- Joins a glue cartridge to its hose, and lifts the cartridge when pushed up from below.
- Datum: the end of the cartridge's spout.
- Spout: M15 x 1.5, 12 mm long. It seals on a flat ring 15 mm across with an 8 mm hole, pressed to 1.6 mm.
- Holder's base: a bore of 19.5 mm that narrows to 15.5 mm in a lip. The lip's upper face is 4 mm below the datum and the lip is 1.5 mm high. This piece must not drop through.
- Hose union: M10 x 1, 7 mm long, screwed in from below after fitting; its hexagon is 14 mm across flats.
- Glue at 6 bar.
- The cartridge must rise by about 30 mm to be gripped.
- 300 a year.

Everything here is round and threaded, so it is turned, in brass C360, which cuts clean fine threads, and then nickel plated.

The upper end is a cup 19 mm across, which slides in the base's bore but cannot pass its lip. The cup is 12 mm deep. Its thread holds the spout over about 8.8 mm, nearly six turns, and a relief below lets the flat ring lie square on the floor. The glue pushes there with 0.6 x π/4 x 15² = 106 N, little for that thread.

Below the cup a neck of 15 mm guides the piece in the lip, then the body steps down to 14 mm. With 47 mm of length the union's hexagon stays 31 mm under the lip, and that is how far the cartridge can be lifted. The glue runs through a 6 mm bore. Two flats, 13 mm apart, take a spanner when the union is tightened.

The part in OpenSCAD (millimetres):

```openscad
// Outlet. z = 0 is its lower end, where the union screws in, and z points up; the brief's datum, the spout's end, is at z = 36.6.

$fn = 96;
eps = 0.01;

SPOUT_D = 15;
OUTLET_D = 14;
OUTLET_L = 47;
OUTLET_BORE = 6;
OUTLET_NECK_D = 15;
OUTLET_STEP = 19;
OUTLET_PORT = 10;
OUTLET_PORT_L = 9;
OUTLET_FLATS = 13;
OUTLET_FLATS_L = 8;
CUP_D = 19;
CUP_L = 14;
CUP_DEPTH = 12;
CUP_RELIEF = 3.15;
CUP_RELIEF_D = 15.4;

neck = OUTLET_L - CUP_L;
floor = OUTLET_L - CUP_DEPTH;

// Revolves (diameter, z) corners about z.
module turned(profile) {
    rotate_extrude()
        polygon([for (p = profile) [p[0] / 2, p[1]]]);
}

// M15 x 1.5 for the cartridge's spout, which seals on the cup's floor; M10 x 1 port below
module outlet() {
    difference() {
        turned([
            [OUTLET_PORT, 0],
            [OUTLET_D, 0],
            [OUTLET_D, OUTLET_STEP],
            [OUTLET_NECK_D, OUTLET_STEP],
            [OUTLET_NECK_D, neck],
            [CUP_D, neck],
            [CUP_D, OUTLET_L],
            [SPOUT_D, OUTLET_L],
            [SPOUT_D, floor + CUP_RELIEF],
            [CUP_RELIEF_D, floor + CUP_RELIEF],
            [CUP_RELIEF_D, floor],
            [OUTLET_BORE, floor],
            [OUTLET_BORE, OUTLET_PORT_L + 3.9],
            [OUTLET_PORT - 1, OUTLET_PORT_L + 3],
            [OUTLET_PORT - 1, OUTLET_PORT_L],
            [OUTLET_PORT, OUTLET_PORT_L]
        ]);

        // spanner flats
        for (a = [0, 180])
            rotate(a)
                translate([-OUTLET_D, OUTLET_FLATS / 2, -eps])
                    cube([2 * OUTLET_D, OUTLET_D - OUTLET_FLATS / 2, OUTLET_FLATS_L + eps]);
    }
}

outlet();
```
